Goods on this station lie at uneven heights, so the vacuum cup needs a long-travel body: at least 15 mm of stroke for a push of 10 N or less, and 10° of tilt.

The datum is the underside, where a flat sponge ring sits, 30.5 mm outside with a 12 mm hole. The ring must be held and sealed there. At the top, on the same axis, the body goes over a fitting by hand: a 14 mm hexagon that rests on it, a stem 4.6 mm across and 8 mm long, and a barb 7 mm across and 3 mm long. The fitting's air hole is 3.5 mm.

Neighbouring cups and the gripper leave 36 mm diameter and 39 mm height. The rating is 9 N at 0.6 bar, with a factor of two on strength and on staying attached. The body must not collapse before the rated load is lifted. Make 50,000 a year, for work at up to 80 °C.

A long stroke inside 36 mm diameter calls for deep folds. I use two and a half at 12.8 mm pitch, 32 mm across the rims and 18 mm at the waists, for an estimated 19 mm with the 5 mm sponge pressed to half.

The pitch is set by the 15 mm that the body alone must give. Lip root, waist, ribs and neck stack up to about 21.1 of its 37.6 mm, so the folds lie shut after about 16.5 mm. At 10.8 mm pitch the body is only 35.6 mm high, shuts after 14.5 mm and misses by about 0.5 mm. At 37.6 mm it still fits the height.

The wall is the compromise. At 1.4 mm I estimate 9 N for the full stroke, and puckering only at about 13 N against the rated 9 N. At 10.8 mm pitch, with walls up to 6% shorter, it would be 8 N and 14 N. Both need a test at the 12.8 mm pitch.

Silicone of 50 Shore A suits the heat and the demoulding: a 15.2 mm waist must stretch about 91% over the core. The body is transfer moulded, with side-opening splits for the folds; their seam stands 0.05 mm proud.

The flat underside leaves a glue band 6.25 mm wide on the ring. The 4.1 mm bore grips the stem with 12% stretch, and the barb catches behind a step 8 mm down. The barb's end stands 0.6 mm below the roof, among six ribs 0.8 mm high. A shallow groove runs round the neck.

The part in build123d (millimetres):

```python
"""Body B."""

import math
from dataclasses import dataclass
from build123d import *

@dataclass(frozen=True)
class Lip:
    """Heights on a body run up from the lip's glue face, which backs the sponge from its rim in to the waist."""
    d: float
    brim_w: float  # the flatter outer part of the upper side
    brim_z: float  # thickness where that ends
    glue_d: float  # the inner edge of the glue face; three quarters of the sponge's back are glued


@dataclass(frozen=True)
class Bellows:
    wall: float
    waist_d: float
    waist_h: float
    waist_z: float  # the lowest; the others lie half a pitch above a fold
    waists: int = 1
    folds: int = 0
    fold_d: float = 0
    fold_z: float = 0  # the lowest
    pitch: float = 0
    rim_h: float = 0
    rim_r: float = 0
    crease_r: float = 0  # inside the rim


@dataclass(frozen=True)
class Neck:
    d: float
    foot_z: float
    foot_r: float
    top_z: float
    top_r: float
    mouth_d: float
    roof_z: float  # where the bore opens into the chamber
    top: str = "plain"  # or "groove", "bead"


@dataclass(frozen=True)
class Seat:
    """The bore that snaps over a fitting. Depths run down from the top of the neck, which stops on the fitting's hexagon."""
    bore_d: float  # stretched over the fitting's stem, which is the seal
    lead_h: float
    throat: float  # the stem's length: the head catches behind a square step at this depth
    catch_d: float
    catch_h: float = 0  # a groove for a flange head; without it, a counterbore for a barb


@dataclass(frozen=True)
class Ring:
    """A die-cut washer."""
    d: float
    hole_d: float
    t: float


@dataclass(frozen=True)
class Cup:
    lip: Lip
    bellows: Bellows
    neck: Neck
    seat: Seat
    ring: Ring
    stroke: float  # until the folds lie shut and bed the sponge, with an estimated 9 N; the sponge's give is included
    tilt: float  # degrees each way
    ribs: int = 0  # under the roof
    seam: bool = False  # the split mould's line stands up


LIP_EDGE = 0.5
BRIM_R = 2
FUNNEL_R = 1  # from the glue face a funnel leads up into the lowest waist
WAIST_BLEND = 0.55  # radius, as a share of the waist's height
GROOVE_DOWN, GROOVE_W, GROOVE_FLOOR, GROOVE_DEEP, GROOVE_R = 3, 2.2, 1, 1.1, 0.5
BEAD_OUT, BEAD_H, BEAD_R = 0.3, 0.8, 0.4
CROWN_W, CROWN_H, CROWN_R = 1.6, 0.7, 1.5
SEAM_W, SEAM_H = 0.3, 0.05
ROOF_R, SEAT_R = 0.5, 0.5  # stretched silicone tears at sharper corners
RIB_W, RIB_H = 1, 0.8  # ribs keep the bore open when the folds are shut
RIB_GAP, RIB_OVER = 0.5, 2.1  # from the counterbore, and out past the neck into the top cone
BARB_SEAT = Seat(bore_d=4.1, lead_h=1, throat=8, catch_d=7)
CUP_B = Cup(  # 2.5 deep folds
    Lip(d=32, brim_w=3, brim_z=1.3, glue_d=18),
    Bellows(wall=1.4, waist_d=18, waist_h=1.4, waist_z=5, waists=2,
            folds=2, fold_d=32, fold_z=10.4, pitch=12.8, rim_h=2.6, rim_r=1.3, crease_r=1),
    Neck(d=16, foot_z=29.2, foot_r=2.5, top_z=37.6, top_r=0.9, mouth_d=6.2, roof_z=27.2, top="groove"),
    BARB_SEAT, Ring(d=30.5, hole_d=12, t=5),
    stroke=19, tilt=15, ribs=6, seam=True)


def half_section(corners):
    """A half section through the axis, from corners (radius, height, blend radius)."""
    with BuildSketch(Plane.XZ) as sketch:
        with BuildLine():
            FilletPolyline([c[:2] for c in corners], radius=[c[2] for c in corners], close=True)
        make_face()
    return sketch.sketch


def bellows_corners(cup):
    """The outside from the brim to the foot of the neck; each pair of corners is a cone."""
    lip, bellows, neck = cup.lip, cup.bellows, cup.neck
    fold_zs = [bellows.fold_z + fold * bellows.pitch for fold in range(bellows.folds)]
    waist_zs = [bellows.waist_z, *(z + bellows.pitch / 2 for z in fold_zs)][:bellows.waists]
    bands = [(z, bellows.waist_d, bellows.waist_h, bellows.waist_h * WAIST_BLEND) for z in waist_zs]
    bands += [(z, bellows.fold_d, bellows.rim_h, bellows.rim_r) for z in fold_zs]
    zigzag = [(d / 2, z + side * h / 2, blend) for z, d, h, blend in sorted(bands) for side in (-1, 1)]
    return [(lip.d / 2 - lip.brim_w, lip.brim_z, BRIM_R), *zigzag, (neck.d / 2, neck.foot_z, neck.foot_r)]


def neck_corners(neck):
    r, top = neck.d / 2, neck.top_z
    if neck.top == "groove":
        middle, floor = top - GROOVE_DOWN, r - GROOVE_DEEP
        return [(r, middle - GROOVE_W / 2, GROOVE_R), (floor, middle - GROOVE_FLOOR / 2, GROOVE_R),
                (floor, middle + GROOVE_FLOOR / 2, GROOVE_R), (r, middle + GROOVE_W / 2, GROOVE_R), (r, top, neck.top_r)]
    if neck.top == "bead":
        bead, under = r + BEAD_OUT, top - CROWN_H - BEAD_H
        return [(r, under - 2 * BEAD_OUT, BEAD_R), (bead, under, BEAD_R), (bead, top - CROWN_H, neck.top_r), (bead - CROWN_W, top, CROWN_R)]
    return [(r, top, neck.top_r)]


def outside_section(cup):
    lip_r = cup.lip.d / 2
    return half_section([(0, 0, 0), (lip_r, 0, 0), (lip_r, LIP_EDGE, 0), *bellows_corners(cup), *neck_corners(cup.neck), (0, cup.neck.top_z, 0)])


def inner_cone(start, end, wall):
    """The inner face of a cone of the bellows, as (height of its tip, slope)."""
    slope = (end[1] - start[1]) / (end[0] - start[0])
    return start[1] - slope * start[0] + math.copysign(wall * math.hypot(1, slope), slope), slope


def chamber_section(cup):
    """The room inside lip and folds. The lip thickens from its edge to the waist; the folds have an even wall."""
    lip, bellows, roof_z = cup.lip, cup.bellows, cup.neck.roof_z
    outside = bellows_corners(cup)
    cones = [inner_cone(start, end, bellows.wall) for start, end in zip(outside[::2], outside[1::2])]
    waist_r, waist_blend = bellows.waist_d / 2 - bellows.wall, bellows.waist_h * WAIST_BLEND + bellows.wall
    corners = [(0, 0, 0), (lip.glue_d / 2, 0, 0)]
    if bellows.folds:
        corners += [(waist_r, bellows.waist_z / 2, FUNNEL_R)]
    for fold in range(bellows.folds):
        below, under, over = cones[2 * fold:2 * fold + 3]
        crease_x = (over[0] - under[0]) / (under[1] - over[1])
        corners += [(waist_r, tip + slope * waist_r, waist_blend) for tip, slope in ((below, under) if fold else (under,))]
        corners += [(crease_x, over[0] + over[1] * crease_x, bellows.crease_r)]
    tip, slope = cones[2 * bellows.folds]
    return half_section([*corners, ((roof_z - tip) / slope, roof_z, ROOF_R), (0, roof_z, 0)])


def seat_section(cup):
    """Lead-in, throat and catch for the fitting. Under a groove the port is as wide as the throat."""
    seat, neck = cup.seat, cup.neck
    bore_r, catch_r, step = seat.bore_d / 2, seat.catch_d / 2, neck.top_z - seat.throat
    corners = [(0, neck.top_z, 0), (neck.mouth_d / 2, neck.top_z, 0), (bore_r, neck.top_z - seat.lead_h, SEAT_R), (bore_r, step, 0), (catch_r, step, SEAT_R)]
    if seat.catch_h:
        corners += [(catch_r, step - seat.catch_h, SEAT_R), (bore_r, step - seat.catch_h, SEAT_R)]
    return half_section([*corners, (corners[-1][0], neck.roof_z, 0), (0, neck.roof_z, 0)])


def seam_section(cup):
    """The mould's parting line over lip, folds and neck, clear of the glue face and the top."""
    half = outside_section(cup)
    with BuildSketch(Plane.XZ) as sketch:
        offset(Plane.XZ.to_local_coords(half), amount=SEAM_H)
        with Locations((cup.seat.bore_d / 2, LIP_EDGE / 2)):
            Rectangle(cup.lip.d, cup.neck.top_z - cup.neck.top_r - LIP_EDGE, align=Align.MIN, mode=Mode.INTERSECT)
        mirror(about=Plane.YZ)
    return sketch.sketch


cup = CUP_B

with BuildPart() as body:
    revolve(outside_section(cup), axis=Axis.Z)
    if cup.seam:
        extrude(seam_section(cup), amount=SEAM_W / 2, both=True)
    revolve(chamber_section(cup), axis=Axis.Z, mode=Mode.SUBTRACT)
    if cup.ribs:
        rib_from, rib_to = cup.seat.catch_d / 2 + RIB_GAP, cup.neck.d / 2 + RIB_OVER
        with BuildSketch(Plane.XY.offset(cup.neck.roof_z)):
            with PolarLocations((rib_from + rib_to) / 2, cup.ribs, start_angle=180 / cup.ribs):
                SlotOverall(rib_to - rib_from, RIB_W)
        extrude(amount=-RIB_H)
    revolve(seat_section(cup), axis=Axis.Z, mode=Mode.SUBTRACT)

result = body.part
```
